Behind the coils of a servo motor, four flat copper rings join the windings. The wire ends hold the rings sideways; a support must keep them off the coils and centre the film between them.

- Datum: motor axis; z = 0 on the flat tops of twelve end insulators, z positive away from the coils.
- The insulators' inner cheeks stand 55.6 to 56.8 mm from the axis. The coils end 0.5 mm below z = 0.
- The rings are 112.4 mm inside, 123 mm outside and 1 mm thick. Three 0.5 mm film spacers, 109.4 mm inside, lie between them.
- Coil tails pass outside, no nearer than 64.3 mm from the axis.
- Screw bosses of the rear bracket reach 48.6 mm from the axis inside it. The bracket's ribs cross behind it at z = 10.5.
- 200 V class; about 135 °C, and briefly hotter while the tails are joined to the rings.
- One per motor, 6,000 a year.

Heat and insulation together point to PPS with 40% glass. The part is a body of revolution with a shelf, which moulds in a simple two-part tool.

The shelf is 1.5 mm thick and lies on the insulators' cheeks. It reaches 62.5 mm from the axis: 1 mm past the rings, and still 1.8 mm short of the nearest tail. Below it, a lip of 110.6 mm diameter drops 2 mm inside the cheeks with 0.3 mm clearance and centres the part.

Above the shelf, a tube of about 109 mm outside diameter guides the spacers. Rings and spacers stack 5.5 mm high, to z = 7, and the tube ends at z = 8, so the last ring is still fenced off from the middle, and the bracket's ribs are 2.5 mm away. The 106 mm bore clears the bracket's bosses by more than 4 mm. Slight tapers on the tube and bore let it leave the tool.

The part in CadQuery (millimetres):

```python
"""Link carrier. A shelf for the links, with a lip that centres it in the insulators. z = 0 lies on their cheeks. Here z points toward the coils, opposite to the brief's z, so shelf and tube lie at negative z."""

import cadquery as cq

SHOE_AT = 57
CHEEK_T = 1.4
CARRIER_BORE, CARRIER_WALL, CARRIER_H = 106, 1.5, 8
LINK_D = 123


bore, wall, lip = CARRIER_BORE / 2, CARRIER_BORE / 2 + CARRIER_WALL, SHOE_AT - CHEEK_T - 0.3
carrier = (
    cq.Workplane("XZ")
    .polyline([(bore, 0), (bore + 0.1, 2), (lip - 0.4, 2), (lip, 1.2), (lip, 0), (LINK_D / 2 + 1, 0), (LINK_D / 2 + 1, -CARRIER_WALL),
               (wall + 0.1, -CARRIER_WALL), (wall - 0.05, -CARRIER_H), (bore + 0.15, -CARRIER_H)])
    .close()
    .revolve(360, (0, 0, 0), (0, 1, 0))
)

# the corners where the lip and the tube meet the shelf
carrier = (
    carrier.edges("%CIRCLE")
    .filter(lambda e: abs(e.radius() - lip) < 0.01 and abs(e.Center().z) < 0.01)
    .fillet(0.3)
)
carrier = (
    carrier.edges("%CIRCLE")
    .filter(lambda e: abs(e.radius() - (wall + 0.1)) < 0.01 and abs(e.Center().z + CARRIER_WALL) < 0.01)
    .fillet(CARRIER_WALL / 2)
)

result = carrier
```
